Thrusters on this underwater drone turn in both hands, so that their torques cancel. I need the left-handed propeller: it pushes forward when turning anticlockwise seen from behind. Four per vehicle, 160 a year.

It runs in a duct whose bore is 123.4 mm at its narrowest near the blades, behind a fixed 42 mm pod. It slips over a magnet ring of 37 mm outside. Take the rotor hub's rear face as datum: the pod's fixed parts begin 44 mm forward of it. Two M3 screws on a 12 mm radius clamp your part to that face from behind, through a 42 mm tail cone whose 9.6 mm pilot enters your part's centre by 0.8 mm. A 9 mm shaft head projects 2 mm rearward at the centre. Four 6 mm flushing holes, on 12.5 mm radius at 45° to the screws, must stay open.

Thrust is 45 N standing, 68 N at peak, both ways; torque 0.6 and 0.9 N m. Seawater, with some sand and weed.

Skewed blades on a thin sleeve would need a complicated mould for each hand. At 160 a year I print it in PA12.

The sleeve is 42 mm outside, in line with the pod, and 37.5 inside, so it clears the magnet ring by 0.25 mm. It stops 1 mm short of the pod. A 3 mm floor takes the two screws and repeats the flushing holes; its 10 mm centre hole clears the shaft's head and the tail cone's pilot.

Five wide blades spread the thrust at a 115 mm pitch. The tips are cut at 120 mm, which leaves at least 1.7 mm to the duct for sand and bending. Skew grows to about 25° at the tip, so weed tends to slide off when it drives forward; in reverse the tips lead and can catch weed.

Blades thin from about 3.8 mm at the sleeve to 2 mm at the tip. At peak each carries 13.6 N, some 24 mm outside the sleeve, which makes roughly 11 MPa at the root. Edges stay 1 mm thick so that they print soundly.

CAD program (build123d, mm):

```python
"""Left propeller.

z points forward along the shaft; the rotor hub's rear face, the brief's datum, lies on z = -30.
"""

import functools
import math
from build123d import *

SIDES = (1, -1)  # a blade's two faces and edges, and the two screws
BELOW = (Align.CENTER, Align.CENTER, Align.MAX)
CLEAR = {2: 2.4, 3: 3.4, 4: 4.5, 5: 5.5}
DUCT_L = 76
POD_D = 42
STACK_L = 30
END_TURNS = 3
STATOR_Z = 12.5
STATOR_L = STACK_L + 2 * END_TURNS
TUBE_END = STATOR_Z - STATOR_L - 0.5
RING_D = 37
HUB_Z = TUBE_END - 2
HUB_T = 4
HUB_SCREW_R = 12
FLUSH_D, FLUSH_R = 6, 12.5  # four holes through hub, propeller and tail cone reach out to the air gap: water runs past the winding, grit washes out and the motor drains
HUB_END = HUB_Z - HUB_T
SHAFT_HEAD = 9
PROP_D, PROP_PITCH, BLADES, PROP_Z, PROP_TOP, PROP_FLOOR = 120, 115, 5, 2, 13, 3
BLADE_ROWS = [(16, 0, 17, 4), (27, -2, 24, 3.6), (37, 1, 31, 3.2), (46, 8, 36, 2.8), (54, 17, 36, 2.4), (61, 26, 27, 2)]
BLADE_CLOCK, BLADE_EDGE = 32, 1


def polar(radius, angle, z=0):
    return Vector(radius * math.cos(math.radians(angle)), radius * math.sin(math.radians(angle)), z)


def hole(d, depth):
    Cylinder(d / 2, depth, align=BELOW, mode=Mode.SUBTRACT)


FLUSH_HOLES = [polar(FLUSH_R, 45 + 90 * k) for k in range(4)]


@functools.cache
def make_left_propeller():
    sections = []
    for radius, skew, width, thickness in BLADE_ROWS:
        slope = math.atan(PROP_PITCH / (2 * math.pi * radius))
        chord, half, edge = polar(math.cos(slope), skew - 90, math.sin(slope)), width / math.cos(slope) / 2, BLADE_EDGE / 2
        with BuildSketch(Plane(polar(radius, skew, PROP_Z), chord, polar(1, skew))) as section:
            with BuildLine():
                for side in SIDES:
                    ThreePointArc((-half, side * edge), (0, side * thickness / 2), (half, side * edge))
                    Line((side * half, -edge), (side * half, edge))
            make_face()
        sections.append(section.sketch)
    with BuildPart() as blade:
        loft(sections)
        Cylinder(PROP_D / 2, DUCT_L, rotation=(0, 0, 180), mode=Mode.INTERSECT)
    with BuildPart() as propeller:
        with Locations((0, 0, PROP_TOP)):
            Cylinder(POD_D / 2, PROP_TOP - HUB_END + PROP_FLOOR, rotation=(0, 0, BLADE_CLOCK + 180), align=BELOW)
        with PolarLocations(0, BLADES, BLADE_CLOCK):
            add(blade.part)
        with Locations((0, 0, PROP_TOP)):
            hole(RING_D + 0.5, PROP_TOP - HUB_END)
            hole(SHAFT_HEAD + 1, DUCT_L)
        with Locations(*[(side * HUB_SCREW_R, 0, HUB_END) for side in SIDES]):
            hole(CLEAR[3], PROP_FLOOR)
        with Locations(*[point + (0, 0, HUB_END) for point in FLUSH_HOLES]):
            hole(FLUSH_D, PROP_FLOOR)
    return propeller.part


result = make_left_propeller()
```
